- The job: cover the front part of a prosthetic forearm on the palm side, and come off with the rear lid for repairs.
- Datum: wrist bolt on the roll axis; x to the fingers, y to the thumb, z to the palm side.
- Shell below: edge at z = 3, its outside at about y −33 and 42 (x −105), −37 and 48 (x −137.5), −42 and 53 (x −170), −47 and 59 (x −202.5). A lip inside that edge, 3.3 mm from the outer surface, rises to z = 6.
- Wrist housing at x = −105: top at z = 27; its spigot reaches 9 mm under the lid, 3.15 mm inside the outline.
- Rear lid at x = −202.5: top at z = 40; glued on by a 4 mm tongue, 1.75 mm inside the outline. It holds the screws, and ends against the elbow cap at x = −300.
- Pulleys and line loops below reach z = 26 near x = −192.
- Loads: handling only. Warm air to 72 °C.
- 20 a year.

This is a plain shell, so the work is in its edges. A 3 mm wall leaves 0.3 mm to the lip and 0.15 mm to the housing's spigot, enough at the sides to lift the lid off by hand. Lengthwise, two lids that fill the 195 mm between wrist housing and elbow cap exactly jam if they come out a little long. So this piece starts 0.3 mm short of the housing, at x = −105.3, and the housing's spigot covers that gap from inside. The crown rises smoothly from 27 to 40 mm, well clear of the pulleys.

Warm air rules out PLA, so it is an ABS print. It stands on its wrist end with a brim. From there the section widens only gently, so nothing needs support.

At the rear end the inner part of the wall is cut back over 4.15 mm. The rear lid's tongue enters there with 0.15 mm for glue, and the wall that covers the joint from outside is 1.6 mm thick at its edge and about 1.1 mm at its root, as the outside narrows toward the wrist and the recess does not. The rear lid has the screws, so this piece needs no holes.

The part in CadQuery (millimetres):

```python
"""Front lid."""

import math
import cadquery as cq

FAR = 400  # past every piece
PLAY = 0.3  # a side, between prints that move
GLUE_GAP = 0.15  # a side, round a glued spigot
HOUSING_REAR = -105
LAP_L = 4
WALL, FULLNESS = 3, 2.3
FOREARM_ROWS = ((HOUSING_REAR, -33, 42, -29.5, 27), (-137.5, -37, 48, -37, 31), (-170, -42, 53.5, -44, 36), (-202.5, -47, 59, -50, 40),
                (-235, -48, 60, -51, 41), (-267.5, -45, 57, -48, 39.5), (-300, -38, 50, -41, 34))
SEAM_ROW = FOREARM_ROWS[3]
PARTING = 3


def oval(x, y0, y1, z0, z1, fullness, inset=0):
    """A section across x: an ellipse at fullness 2, squarer above."""
    full = lambda v: math.copysign(abs(v) ** (2 / fullness), v)
    turns = [math.radians(225 + 18 * k) for k in range(20)]
    points = [cq.Vector(x, (y0 + y1) / 2 + ((y1 - y0) / 2 - inset) * full(math.cos(t)), (z0 + z1) / 2 + ((z1 - z0) / 2 - inset) * full(math.sin(t))) for t in turns]
    return cq.Wire.assembleEdges([cq.Edge.makeSpline(points, periodic=True, parameters=list(range(21)))])


def forearm_skin(inset=0):
    return cq.Workplane(obj=cq.Solid.makeLoft([oval(*row, FULLNESS, inset) for row in FOREARM_ROWS]))


x, *outline = SEAM_ROW
length = HOUSING_REAR - PLAY - x  # play lengthwise, so that the lid lifts off

span = cq.Workplane("XY", origin=(x, -FAR, PARTING)).box(length, 2 * FAR, FAR, centered=False)
lap = (
    cq.Workplane("YZ", origin=(x, 0, 0))
    .add(oval(x, *outline, FULLNESS, WALL / 2 + 0.1))
    .toPending()
    .extrude(LAP_L + GLUE_GAP)
)

result = forearm_skin().cut(forearm_skin(WALL)).intersect(span).cut(lap)
```
